Design the motor shaft of a hollow robot joint. It carries the magnet ring and drives a strain wave reducer. Distances run rearward from the face of the reducer's wave generator.

- Wave generator: recess 24 mm in diameter and 2.5 mm deep, four M3 threads on a 38 mm circle.
- Magnet ring: bore 51 mm, from 7.5 to 20.5 mm, bonded.
- Bearing 6805 (25 x 37 x 7 mm): from 29.5 to 36.5 mm.
- Brake disc: from 36.9 to 51.8 mm, bore 24.5 mm with two flats 23.3 mm apart; it must slide along the shaft.
- Encoder ring: bore 23 H6, from 51.9 to 53.5 mm.
- A tube of 20 mm diameter runs through everything at a different speed.
- Torque 2 N m, speed 3,000 rpm.
- Everything behind the magnet ring is fitted from the rear.
- 300 a year.

Every seat is round and must run true to the others, so the shaft is turned from C45, with bearing and encoder seats ground.

The diameters fall toward the rear: 50.96, 27.4, 25.01, 24.46 and 23.02 mm. Each part slides freely over the later seats, and all but the brake disc stop at a shoulder. The bearing and the encoder ring are light press fits; the magnet ring has 0.04 mm for adhesive.

A 21 mm bore leaves 0.5 mm round the tube. That makes the rear end thin, about 1.0 mm under the encoder ring and 1.1 mm at the brake's flats. At the flats 2 N m gives only about 2.4 MPa in shear.

In front, a 23.96 mm spigot centres the shaft in the wave generator. Four 3.4 mm holes pass lengthwise through the thick flange for the screws. A 54 mm collar stops the magnet ring.

CAD program (CadQuery, mm):

```python
"""Rotor shaft 25. The wave generator's face is at z = -13, and the shaft's rear end points to -z."""

import cadquery as cq

CLEAR = {2: 2.4, 2.5: 2.9, 3: 3.4, 4: 4.5, 5: 5.5, 6: 6.6, 8: 9}  # clearance holes
PRESS = 0.02  # interference of a press fit
BOND = 0.04  # play of the magnet ring's bonded seat, the brake disc's sliding seat and the front spigot

# the joint
depth, stack, coil = 13, 13, 6
rotor, cam_pcd = 51, 38

# its rear
shaft_d, bore, bearing_w, hub = 25, 21, 7, 27.4
disc_seat, flats, ring_seat = 24.5, 23.3, 23
brake_l, cam_m = 14, 3

COIL_GAP = 1.5
CASE_LIP = 1.5
BRAKE_PILOT = 1
MOTOR_RING = (-2, -0.4)

# The z levels of the joint's parts; z = 0 is the seat on the joint's housing, depth in front of the wave generator's face.
stack_top = -depth - COIL_GAP - coil
stack_low = stack_top - stack
floor = stack_low - coil - COIL_GAP
bearing = floor - CASE_LIP - bearing_w
brake = bearing - BRAKE_PILOT - brake_l
end, shoulder = (brake + level for level in MOTOR_RING)

# The rotor shaft's outside from its rear end up, as (diameter, z).
ring, disc, seat = ring_seat + PRESS, disc_seat - BOND, rotor - BOND
outside = [
    (ring - 0.4, end),
    (ring, end + 0.2),
    (ring, shoulder),
    (disc, shoulder),
    (disc, bearing - 0.3),
    (shaft_d + 0.01, bearing),
    (shaft_d + 0.01, floor - CASE_LIP),
    (hub, floor - CASE_LIP),
    (hub, stack_low),
    (seat - 0.8, stack_low),
    (seat, stack_low + 0.4),
    (seat, stack_top),
    (rotor + 3, stack_top),
    (rotor + 3, -depth),
    (bore + 3 - BOND, -depth),
    (bore + 3 - BOND, 1.7 - depth),
    (bore + 2.4, 2 - depth),
]

shaft = (
    cq.Workplane("XZ")
    .polyline([(bore / 2, end), *((d / 2, level) for d, level in outside), (bore / 2, 2 - depth)])
    .close()
    .revolve(360, (0, 0, 0), (0, 1, 0))
)

# the brake's disc slides on two flats
flat = (flats - BOND) / 2
flat_cuts = (
    cq.Workplane("XY", origin=(0, 0, shoulder))
    .rarray(1, flat + shaft_d, 1, 2)
    .rect(2 * shaft_d, shaft_d - flat)
    .extrude(bearing - 0.3 - shoulder)
)

cam_holes = (
    cq.Workplane("XY", origin=(0, 0, stack_low))
    .polarArray(cam_pcd / 2, 0, 360, 4)
    .circle(CLEAR[cam_m] / 2)
    .extrude(-depth - stack_low)
)

result = shaft.cut(flat_cuts).cut(cam_holes)
```
